- One of three planets in a robot joint's 6:1 gear stage, turning between a driven sun and a fixed ring.
- Sun: 18 teeth, module 0.5, 20° pressure angle, 13.5 mm from the planet's axis, teeth thinned by 0.01 mm. Ring: 90 teeth, thinned by 0.015 mm.
- The axle is a fixed 5 mm pin with a drawn-cup needle bearing, 5 × 9 × 9 mm, which takes its size from the bore that holds it.
- Along the pin there is 9.2 mm between two bronze washers, 10 mm across.
- Load: 457 N at each mesh for 3 s peaks, a third of that continuously. It turns at up to 750 rpm on its pin, both ways, in grease.
- The sun and the ring are joined endwise during assembly.
- The joint may have 12 arcmin of free play in all.
- 4,500 a year.

The centre distance fixes 36 teeth: 2 × 13.5/0.5 − 18. Sun and ring push on opposite flanks, so every tooth bends both ways in each turn. At peak the root sees about 457/(9 × 0.5 × 0.38) = 270 MPa. That calls for a hard skin on a tough core, so I use 16MnCr5: turned, hobbed on its bore, case-hardened, then ground in the bore and on both faces.

The width is 9 mm, which matches the needle bearing and leaves 0.2 mm between the washers. The bore is 8.986 mm. Grinding it after hardening matters, because it sets the needles' play and with it part of the joint's free play. Between bore and tooth roots 3.9 mm of steel remains.

The teeth are thinned by only 0.01 mm, to keep the free play low. Chamfers of 0.4 mm on both ends let sun and ring slide into mesh, and the gear can go in either way round.

CAD program (build123d, mm):

```python
"""Planet."""

from math import acos, cos, degrees, dist, radians, sin, tan
from build123d import *

LEAD_IN = 0.3
NEEDLE_BEARING = (5, 9, 9)  # HK0509
NEEDLE_GRIP = 0.014
MODULE, PRESSURE_ANGLE = 0.5, 20
BACKLASH = 0.01
ROOT_FILLET = 0.35  # in modules
PLANET_TEETH = 36
PLANET_W = 9
TOOTH_LEAD = 0.4


def polar(r, angle):
    return r * cos(radians(angle)), r * sin(radians(angle))


def chamfered(profile):
    """A turned profile's (diameter, z) points; a third number chamfers that corner."""
    points = []
    for k, (d, z, *size) in enumerate(profile):
        if not size:
            points.append((d, z))
            continue
        for other in (profile[k - 1], profile[(k + 1) % len(profile)]):
            share = size[0] / dist((d / 2, z), (other[0] / 2, other[1]))
            points.append((d + (other[0] - d) * share, z + (other[1] - z) * share))
    return points


def section(profile):
    """The half section of a turned piece."""
    with BuildSketch(Plane.XZ) as half:
        with BuildLine():
            Polyline([(d / 2, z) for d, z in chamfered(profile)], close=True)
        make_face()
    return half.sketch


def at_face(points, z, way=1):
    """Places for holes that go in from the face at z; way 1 looks to the front, -1 to the rear."""
    return Locations([Location((x, y, z), (0 if way > 0 else 180, 0, 0)) for x, y in points])


def sunk_hole(d, mouth, depth):
    """A hole with a 90 degree chamfer or countersink."""
    CounterSinkHole(d / 2, mouth / 2, depth, counter_sink_angle=90)


def gear_outline(teeth, thinning, tip=1, root=1.25, module=MODULE):
    """Involute spur teeth, one of them centred on +x; tip and root in modules from the pitch circle."""
    pitch_r = module * teeth / 2
    base_r, tip_r, root_r = pitch_r * cos(radians(PRESSURE_ANGLE)), pitch_r + tip * module, pitch_r - root * module

    def roll(r):
        pressure = acos(min(base_r / r, 1))
        return degrees(tan(pressure) - pressure)

    def flank(r, side, middle):
        return polar(r, middle + side * (90 / teeth - degrees(thinning / pitch_r) / 2 + roll(pitch_r) - roll(r)))

    fillet_r = root_r + ROOT_FILLET * module
    start_r, step = max(base_r, fillet_r), 360 / teeth
    rise = (start_r, (start_r + tip_r) / 2, tip_r)
    edges = []
    for middle in (k * step for k in range(teeth)):
        for side in (-1, 1):
            edges.append(Edge.make_three_point_arc(*(flank(r, side, middle) for r in rise)))
            if fillet_r < base_r:
                edges.append(Edge.make_line(flank(fillet_r, side, middle), flank(base_r, side, middle)))
        edges.append(Edge.make_three_point_arc(flank(tip_r, -1, middle), polar(tip_r, middle), flank(tip_r, 1, middle)))
        edges.append(Edge.make_three_point_arc(flank(fillet_r, 1, middle), polar(root_r, middle + step / 2), flank(fillet_r, -1, middle + step)))
    return Face(Wire(edges))


def tip_d(teeth, module=MODULE):
    return module * (teeth + 2)


def tooth_chamfer(teeth, z, way, size):
    """The section that leads in a gear's teeth at its face z; way 1 looks to the front."""
    return section([(tip_d(teeth) - 2 * size, z), (tip_d(teeth) + 2 * size, z), (tip_d(teeth) + 2 * size, z - 2 * way * size)])


PLANET_BORE = NEEDLE_BEARING[1] - NEEDLE_GRIP

with BuildPart() as planet:
    extrude(gear_outline(PLANET_TEETH, BACKLASH), PLANET_W, dir=(0, 0, 1))
    for z, way in ((PLANET_W, 1), (0, -1)):
        revolve(tooth_chamfer(PLANET_TEETH, z, way, TOOTH_LEAD), Axis.Z, mode=Mode.SUBTRACT)
        with at_face([(0, 0)], z, way):
            sunk_hole(PLANET_BORE, PLANET_BORE + 2 * LEAD_IN, PLANET_W)

result = planet.part
```
